- A cabinet door closes against this piece on its lock side, and the locks pull on it.
- Depths are measured inward from the door's outer face; x runs from the hinge side toward the lock side.
- The wall around the door is 1.5 mm thick, flush with the door. Its opening ends at x = 714, and its straight lock-side edge runs from z = 166 to 804.
- The door's edge is at x = 711 and reaches 15 mm deep. It should sink 0.5 mm into a foam strip 10 wide and 2 thick.
- Two lock cams, at z = 254 and 658, swing to x = 710. Their pulling faces lie 18 mm deep.
- It is welded to the wall's inner face.
- Light load: the foam's pressure and a hand's pull. One per cabinet, 150 a year.

Two depths fix the section. The foam's free face must lie at 14.5 mm, so the lip's front is at 16.5. The cams pull at 18 mm, which is the lip's back if the sheet is 1.5 mm thick. One lip therefore serves both, in the same DC01 sheet as the cabinet.

A Z-section with two bends does the rest. The lip runs from x = 699 to the step at 717, so it backs the whole foam strip and gives each cam 11 mm of overlap. The step stands 3 mm behind the opening's edge, out of the door's way. A 22 mm foot lies flat on the wall for welding.

The piece is 594 mm long, from z = 189 to 783. It spans both locks and ends about 20 mm short of the door's corners.

CAD program (CadQuery, mm):

```python
"""Door stop. The door closes against the foam on its lip, and the cams turn behind it.

The door's outer face lies at y = -200, and depth runs from there toward +y.
"""

import cadquery as cq

SHEET = 1.5
BEND_R = 1.5
CAB_HALF = 200
DOOR_X1 = 711
DOOR_Z0 = 169
DOOR_Z1 = 1014
DOOR_SLOPE = 211
LOCK_GRIP = 18

lip, wall = LOCK_GRIP - SHEET - CAB_HALF, SHEET - CAB_HALF
web = DOOR_X1 + 6
height = DOOR_Z1 - DOOR_SLOPE - DOOR_Z0 - 40

stop = (
    cq.Workplane("XY", origin=(0, 0, DOOR_Z0 + 20))
    .polyline([
        (DOOR_X1 - 12, lip),
        (web, lip),
        (web, wall),
        (DOOR_X1 + 28, wall),
        (DOOR_X1 + 28, wall + SHEET),
        (web + SHEET, wall + SHEET),
        (web + SHEET, lip + SHEET),
        (DOOR_X1 - 12, lip + SHEET),
    ])
    .close()
    .extrude(height)
)

# Bends: outer and inner radius at the lip, then at the wall
for x, y, radius in (
    (web + SHEET, lip + SHEET, BEND_R + SHEET),
    (web, lip, BEND_R),
    (web, wall, BEND_R + SHEET),
    (web + SHEET, wall + SHEET, BEND_R),
):
    corner = cq.selectors.NearestToPointSelector((x, y, DOOR_Z0 + 20 + height / 2))
    stop = stop.edges("|Z").edges(corner).fillet(radius)

result = stop
```
